- Keeps neighbouring balls apart in a slow, heavily loaded slewing bearing, so that they don't rub on each other.
- Balls: 25 mm, 50 on a 420 mm track, with one of these between each two. Ball centres are 26.37 mm apart when evenly spread.
- The closed row may have no more than 4 mm of free movement in all, or a separator could tip over.
- Raceways: grooves of 13 mm radius in both rings. Nothing may touch them hard.
- Goes in through a 28 mm hole, by turns with the balls.
- Load: only the light push of one ball on the next.
- Grease, -30 to +60 °C.
- 75,000 a year.

At 75,000 a year an injection mould pays, and PA6 runs well against steel in grease.

The piece is a disc of 23 mm, which stays clear of the 13 mm grooves and passes the 28 mm hole. Both sides are cupped to the ball's own 25 mm sphere, so the balls hold it in line. The two spheres stand 1.3 mm apart. That leaves 26.37 - 25 - 1.3 = 0.07 mm at each place, or 3.6 mm round the whole row, inside the 4 mm allowed.

A 7 mm hole goes through the middle, where the cups would leave the thinnest plastic; at its edge the wall is 2.3 mm. The disc is 4 mm thick round the cups and tapers to 2 mm at the rim. Both halves are alike, so the mould parts at mid-thickness and each side draws freely.

CAD program (CadQuery, mm):

```python
"""Spacer. A cup for a ball on each side."""

import cadquery as cq

BALL_D = 25
SPACER_D, SPACER_L, SPACER_WEB, SPACER_HOLE, SPACER_FACE = 23, 4, 1.3, 7, 12


def turned(*section):
    """A section of (radius, z) corners, revolved about z."""
    return cq.Workplane("XZ").polyline(section).close().revolve(360, (0, 0, 0), (0, 1, 0))


r, h = SPACER_D / 2, SPACER_L / 2
balls = (
    cq.Workplane("XY")
    .pushPoints([(0, 0, way * (BALL_D + SPACER_WEB) / 2) for way in (-1, 1)])
    .sphere(BALL_D / 2)
)
spacer = turned(
    (SPACER_HOLE / 2, -h), (SPACER_FACE / 2, -h), (r, -1), (r, 1), (SPACER_FACE / 2, h), (SPACER_HOLE / 2, h)
).cut(balls)

result = spacer
```
